Power reaches each brush of a DC motor through this part, which joins the user's push-on lead to the brush's end disc.

The datum is the disc's centre.
1. Disc: brass, 8.4 mm across, with a raised rivet head in its middle, 2.6 mm across and 0.6 mm high. The joint must be permanent and must not depend on clamping.
2. Disc and part drop together into a round recess, 9.1 mm across at the bottom. Its wall has an open slot 5.2 mm wide on one side, and the holder's outside is at radius 6.7 mm. A screwed cap presses on top.
3. The lead has a standard receptacle for a 4.8 x 0.8 mm tab, pushed on or pulled off radially with up to 60 N. None of that may reach the brush.
4. Current: 5.1 A continuous, 35 A peak.
5. Volume: 40,000 a year.

The receptacle fixes the thickness, so the whole part is a flat blank of 0.8 mm brass, which conducts, solders and stamps well. There are no bends.

One end is a disc 8.9 mm across that fills the recess. Being wider than the 5.2 mm slot, it cannot follow the lead out, and the opposite wall stops it when the lead is pushed on. The 60 N therefore goes into the holder. A 2.8 mm hole drops over the rivet head and centres the part, and the face around it is soldered to the disc.

The tab is 4.8 mm wide and reaches 14 mm from the centre, 7.3 mm beyond the holder. Its tip is tapered to enter the receptacle, and a 1.4 mm hole takes the receptacle's detent. At that hole 2.7 mm² remains: 22 MPa under 60 N, and 13 A/mm² at the short peak. Small fillets join tab and disc.

The part in build123d (millimetres):

```python
"""Terminal. Soldered face to face on its brush's disc, so that no clamped contact carries the current. Origin: the hole for the disc's rivet."""

from build123d import *

PIP_D = 2.6
TAB_W, TAB_T, TAB_L, TAB_HOLE_D, TAB_HOLE_AT = 4.8, 0.8, 14, 1.4, 3.4  # push-on tab DIN 46244, 4.8 x 0.8
TERMINAL_D, TERMINAL_FILLET = 8.9, 0.5  # its round end lies in the recess, whose wall takes the push and pull of the host's lead
TAB_TIP = [(TAB_W / 2, TAB_L - 0.9, 0.5), (TAB_W / 2 - 0.9, TAB_L, 0.5)]  # corners and their radii

corners = TAB_TIP + [(-x, y, r) for x, y, r in reversed(TAB_TIP)]
with BuildPart() as terminal:
    with BuildSketch() as flat:
        Polygon((TAB_W / 2, 0), *[c[:2] for c in corners], (-TAB_W / 2, 0), align=None)
        for x, y, r in corners:
            fillet(flat.vertices().sort_by_distance((x, y, 0))[0], r)
        Circle(TERMINAL_D / 2)
        fillet(flat.vertices().filter_by_position(Axis.Y, 1, TERMINAL_D / 2), TERMINAL_FILLET)
        Circle(PIP_D / 2 + 0.1, mode=Mode.SUBTRACT)
        with Locations((0, TAB_L - TAB_HOLE_AT)):
            Circle(TAB_HOLE_D / 2, mode=Mode.SUBTRACT)
    extrude(amount=TAB_T)

result = terminal.part
```
